The door of a wafer pod needs a seal that closes with little force yet follows a door that bows. Datum: the centre of the door's inner face. That face has a groove 1.0 mm wide and 1.2 deep, along a rectangle of 168.2 × 123.2 mm with 10 mm corners. The pod's seat is a flat ledge 2 mm away, from 170 × 126 mm out to about 178.5 × 133.5 mm.

Latch play, bowing and tolerances may together open that gap by 0.9 mm. The latches give 40 N each, most of which is wanted for other things. Wafers lie close by, so the seal must be clean, and it is wiped with dilute isopropanol between 0 and 40 °C. It must stay on the door when that comes off. We fit 600 a year.

A squeezed cord would need far more force to follow 0.9 mm, so I use a slanted lip that bends. It stands 3.3 mm high in the 2 mm gap and is bent down 1.3 mm. After the 0.9 mm loss, 0.4 mm is left, which is a thin reserve.

The lip is about 0.8 mm thick and leans outward at some 41°. I estimate 0.012 N per mm to bend it; over the 566 mm line that is 7 N, to be tested. Its free tip is 3.7 mm outside the groove's line, so it lands on the ledge all round.

A foot 1.2 mm wide is pressed into the 1.0 mm groove and holds the gasket on the door without glue. It is only 0.9 mm long, because rubber keeps its volume: squeezed to 1.0 mm wide it grows to 1.08 mm and seats, with 0.12 mm left under it. A foot as long as the groove is deep, 1.2 mm, would grow to 1.44 mm and hold the lip's root about 0.24 mm off the door. The closed ring is moulded in FKM of 55 Shore A, on which the estimated force rests, as one piece without a joint that could leak or shed.

The model, in OpenSCAD:

```openscad
// Door gasket. Its foot is pressed into the door's groove. The long lip follows the door as it backs onto its latches and bows.

$fn = 96;
eps = 0.01;

LIP_ROOT = 0.6;
GASKET_LIP = [[LIP_ROOT, 0], [3.7, 2.7], [3.7, 3.3], [3.1, 3.3], [-LIP_ROOT, 0]];  // [out, high]; bent down 1.3 by about 0.012 N a mm
DOOR_SEAL = [168.2, 123.2, 10];  // the gasket's line: width, height, corner radius
GASKET_FOOT = 0.9;  // its foot's length; squeezed to the groove's width it grows to 1.08, and the groove is 1.2 deep

// A rounded block whose sides run from one [out, high] to the next, out being measured from the gasket's line.
module block(low, top, width, height, radius) {
    hull()
        for (x = [-1, 1], y = [-1, 1])
            translate([x * (width / 2 - radius), y * (height / 2 - radius), low[1]])
                cylinder(h = top[1] - low[1], r1 = radius + low[0], r2 = radius + top[0]);
}

// The lip, led round a rounded rectangle, on a foot that reaches sink down.
module lip_gasket(width, height, radius, sink) {
    difference() {
        union() {
            block([LIP_ROOT, -sink], GASKET_LIP[0], width, height, radius);
            block(GASKET_LIP[0], GASKET_LIP[1], width, height, radius);
            block(GASKET_LIP[1], GASKET_LIP[2], width, height, radius);
        }
        // the opening inside the foot and the lip
        block([-LIP_ROOT, -sink - eps], GASKET_LIP[4], width, height, radius);
        block(GASKET_LIP[4], GASKET_LIP[3], width, height, radius);
        block(GASKET_LIP[3], GASKET_LIP[3] + [0, eps], width, height, radius);
    }
}

lip_gasket(DOOR_SEAL[0], DOOR_SEAL[1], DOOR_SEAL[2], GASKET_FOOT);
```
